Please design the wheel that drives a single 06B-1 chain from a shaft through a split 1210 taper bush. We need 2,000 a year, in lots of a few hundred.

Datum: the machine-side end face, z = 0.

- **Chain:** 24 teeth; pitch 9.525, roller 6.35, inner width 5.72, plates 8.26 mm high. Its centreline lies within 4 mm of z = 0.
- **Bush:** enters from z = 25.4, where its cone is 47.6 mm across; 4 degrees a side, narrowing to z = 0.
- **Tightening screws:** two, 3/8 BSW, on a 44.4 mm circle, 95 degrees either side of the removal screw. The bush's half of each hole is plain, with a floor.
- **Removal screw:** same size and circle, threaded in the bush. It needs a stop at z = 11.4.

Loads are 1,300 N of chain pull and up to 13 kN of thrust per tightening screw, with cone friction of 0.15. It runs indoors at up to 100 rpm, with an oiled chain.

The cone's bursting force governs the hub, so I make it as large as the chain allows: 63 mm, which clears the link plates by about 0.5 mm. That leaves 4.54 mm of wall behind the threads. The corner fillet is only 0.4 mm, to stay under the plates.

The wheel is one piece of C45, turned from bar; dies for forging would not pay at this volume. The 5.3 mm toothed disc is flush with z = 0, so the chain runs at z = 2.65.

Both tightening holes are threaded in the hub, because the bush's halves are plain. They are drilled and tapped whole, right through, before the cone is bored and halves them. The removal hole is plain, 9.8 mm across to clear the screw, and blind at 14 mm deep to give it a floor.

The teeth are milled last. Their 3.25 mm seats admit a 6 mm cutter, and their sides curve in by 1 mm at the tip to guide the chain on.

CAD program (build123d, mm):

```python
"""Sprocket. Axis along Z, toothed face on z = 0, hub upward."""

from math import radians, sin, sqrt, tan
from build123d import *

TEETH = 24
CHAIN_PITCH = 9.525
ROLLER_D = 6.35
ROOT_RELIEF = 0.03
SEAT_R = 3.25
SEAT_ANGLE = 135
FLANK_R = 24
FLANK_SWEEP = 10  # degrees: the flank runs out beyond the tip circle
TIP_D = 77
TOOTH_W = 5.3
SIDE_R = 10
SIDE_RELIEF = 1
PITCH_R = CHAIN_PITCH / 2 / sin(radians(180 / TEETH))
ROOT_R = PITCH_R - ROLLER_D / 2 - ROOT_RELIEF
TIP_R = TIP_D / 2
SIDE_START_R = TIP_R - sqrt(SIDE_R**2 - (SIDE_R - SIDE_RELIEF) ** 2)
LENGTH = 25.4
LARGE_END_D = 47.6
CONE_ANGLE = 4  # a side
TAPER = 2 * tan(radians(CONE_ANGLE))
SMALL_END_D = LARGE_END_D - TAPER * LENGTH
HOLE_CIRCLE_D = 44.4  # half holes set out to the standard bush's circle
HOLE_ANGLE = 95  # each way from the jacking pocket: the screws lie 170 apart, so the bush matches one way only
HOLE_CHAMFER = 0.6
POCKET_D = 9.8  # plain blind half hole for jacking the bush out
POCKET_DEPTH = 14
HUB_D = 63
HUB_FILLET = 0.4  # ends below the chain's plates
CHAMFER = 0.5
SCREW_D = 9.525


def polar(radius, angle):
    return Vector(radius, 0).rotate(Axis.Z, angle)


ROOT = Vector(ROOT_R, 0)
SEAT_END = Vector(ROOT_R + SEAT_R, 0) - polar(SEAT_R, -SEAT_ANGLE / 2)
FLANK_CENTRE = SEAT_END - polar(FLANK_R, -SEAT_ANGLE / 2)
FLANK_END = FLANK_CENTRE + polar(FLANK_R, FLANK_SWEEP - SEAT_ANGLE / 2)
POCKET_AT = polar(HOLE_CIRCLE_D / 2, 0)
HOLES_AT = [polar(HOLE_CIRCLE_D / 2, side * HOLE_ANGLE) for side in (-1, 1)]

with BuildSketch() as tooth_gap:
    with BuildLine():
        RadiusArc(ROOT, SEAT_END, SEAT_R)
        RadiusArc(SEAT_END, FLANK_END, -FLANK_R)
        Line(FLANK_END, (FLANK_END.X, 0))
        mirror(about=Plane.XZ)
    make_face()

with BuildPart() as sprocket:
    # Disc with rounded tooth sides, hub and cone
    with BuildSketch(Plane.XZ) as blank:
        with BuildLine():
            body = Polyline((SIDE_START_R, 0), (SMALL_END_D / 2, 0), (LARGE_END_D / 2, LENGTH),
                            (HUB_D / 2, LENGTH), (HUB_D / 2, TOOTH_W), (SIDE_START_R, TOOTH_W))
            rim = Line((TIP_R, TOOTH_W - SIDE_RELIEF), (TIP_R, SIDE_RELIEF))
            RadiusArc(body @ 1, rim @ 0, SIDE_R)
            RadiusArc(rim @ 1, body @ 0, SIDE_R)
        make_face()
        small_end = blank.vertices().sort_by(Axis.X)[0]
        hub_face = blank.vertices().group_by(Axis.Y)[-1]
        chamfer([small_end, *hub_face], CHAMFER)
        fillet(blank.vertices().sort_by_distance((HUB_D / 2, TOOTH_W))[0], HUB_FILLET)
    revolve(axis=Axis.Z)

    # Tooth gaps
    with BuildSketch():
        with PolarLocations(0, TEETH):
            add(tooth_gap.sketch)
    extrude(amount=TOOTH_W, mode=Mode.SUBTRACT)

    # Two half holes, tapped 3/8 BSW right through and countersunk at both faces
    for face in (Location((0, 0, LENGTH)), Rotation(180, 0, 0)):
        with Locations(face), Locations(HOLES_AT):
            CounterSinkHole(SCREW_D / 2, SCREW_D / 2 + HOLE_CHAMFER, counter_sink_angle=90)

    # Jacking pocket
    with Locations((0, 0, LENGTH)), Locations(POCKET_AT):
        Hole(POCKET_D / 2, POCKET_DEPTH)

result = sprocket.part
```
